The two sides of a small roller conveyor must be held apart below the rollers. They are steel channels with 3 mm webs, 719 mm apart inside, with 6.6 mm holes for M6 x 12 button-head screws from outside.

Four spacers go into each conveyor, so 1,200 a year. Three of them are also clamped to a long bar that runs down the middle; such clamps are sold for round bar of 12, 16 or 20 mm.

People grab a spacer to drag the conveyor about. Count on 250 N at mid-length, with the ends free to tilt. It works indoors, in dust, and gets no paint.

The clamps ask for round bar, so this is bright S235 bar, sawn to 719 mm, tapped at both ends and zinc-plated in place of paint.

The pull settles the diameter. At mid-length 250 N gives 250 × 719/4 = 45 N m. In 12 mm bar that is 265 MPa, above the steel's 235, and the rod would stay bent. In 16 mm bar it is 112 MPa. A 20 mm bar would weigh half as much again for strength that nobody needs.

The sawn ends are the stops that set the distance between the sides, so they must be square. Each has an M6 thread 12 mm deep. The 12 mm screw loses 3 mm in the web and engages over 9 mm, so it clamps before it runs out of thread. The tap drill goes three pitches deeper to leave room for the tap's lead.

The model, in CadQuery:

```python
"""Tie rod."""

import cadquery as cq

PITCH = {3: 0.5, 4: 0.7, 5: 0.8, 6: 1, 8: 1.25, 10: 1.5, 12: 1.75, 16: 2}
CORE = {3: 2.5, 4: 3.3, 5: 4.2, 6: 5, 8: 6.8, 10: 8.5, 12: 10.2, 16: 14}
CONV_Y = (-540, 185)
CONV_T = 3
CONV_SPAN = CONV_Y[1] - CONV_Y[0] - 2 * CONV_T
ROD_D = 16
ROD_THREAD = 12


def tapped(body, face, m, depth):
    """Blind threads, with the tap drill's hole three pitches deeper."""
    return (
        body.faces(face).workplane().hole(m, depth)
        .faces(face).workplane().hole(CORE[m], depth + 3 * PITCH[m])
    )


def make_tie_rod():
    rod = cq.Workplane("XY").circle(ROD_D / 2).extrude(CONV_SPAN / 2, both=True)
    for end in (">Z", "<Z"):
        rod = tapped(rod, end, 6, ROD_THREAD)
    return rod


result = make_tie_rod()
```
